We need a stiffener for the hollow legs of a driverless pallet truck, 1,200 a year. Heights are from the floor, distances from the leg wall's face.

The leg's deck has its underside at 254 mm and meets the wall in a welded seam. In four places a lug hangs from the deck with its inner face at 153.5 mm. It carries the outer end of a pin at 115 mm height. The pin brings about 6 kN upward, and up to 3 kN sideways when the truck turns. In two other places a caster's mounting plate stands out from the wall, with its top at 195 mm, and takes up to 7.7 kN upward.

The part must tie lug or plate to wall and deck. A swinging arm passes below the lug positions and reaches 190 mm. One shape for all six places, please. The leg is dusty but dry.

The part has to join three faces at right angles, so a flat plate standing across the leg does it: 15 mm S355, laser-cut and welded in.

It is 153.5 mm long, from wall to lug, and 59 mm high, from 195 to 254 mm. That lower edge serves both duties. It rests on the caster plate's top, and it stays 5 mm above the swinging arm.

Strength does not set the section: the lug's 6 kN upward and 3 kN sideways bend rib and deck together with about 1.4 kN·m, which stays under 100 MPa. The deck needs the rib for this: alone, its 8 mm would reach the yield point of 355 MPa even if 370 mm of its length shared the moment. The rib also gives stiffness. Without it the lug hangs free for 139 mm from deck to pin; with it, only 80 mm is free.

The upper corner at the wall is cut off by 10 mm, so that the rib clears the welded seam of wall and deck. There are no holes or bends, so all six places take the same piece either way round.

CAD program (FreeCAD, mm):

```python
"""Leg rib, placed as in the right leg: x from the truck's middle, with the leg wall's face at x = 588; z from the floor."""

import FreeCAD as App
import Part
from FreeCAD import Vector

BAY = 580
DECK_Z = 262
WALL_T = 8
DECK_T = 8
PAD_T = 15
LEG = BAY + WALL_T  # where the room inside a leg begins
BUSH_FLANGE = (35, 1.5)
BOSS_L = 144
PIVOT_SHIM, END_PLAY = (36, 3), 0.25  # on the pin, a shim pack at each end of the swinging arm's boss, 1 to 5 thick, fills the gap between wall and lug
BOSS_X = LEG + PIVOT_SHIM[1] + END_PLAY + BUSH_FLANGE[1]
LUG_X = BOSS_X + BOSS_L + BUSH_FLANGE[1] + END_PLAY + PIVOT_SHIM[1]
RIB_Z = 195

top = DECK_Z - DECK_T
corners = [(LEG, RIB_Z), (LUG_X, RIB_Z), (LUG_X, top), (LEG + 10, top), (LEG, top - 10)]
points = [Vector(x, -PAD_T / 2, z) for x, z in corners]
profile = Part.Face(Part.makePolygon(points + points[:1]))

result = profile.extrude(Vector(0, PAD_T, 0))
Part.show(result)
```
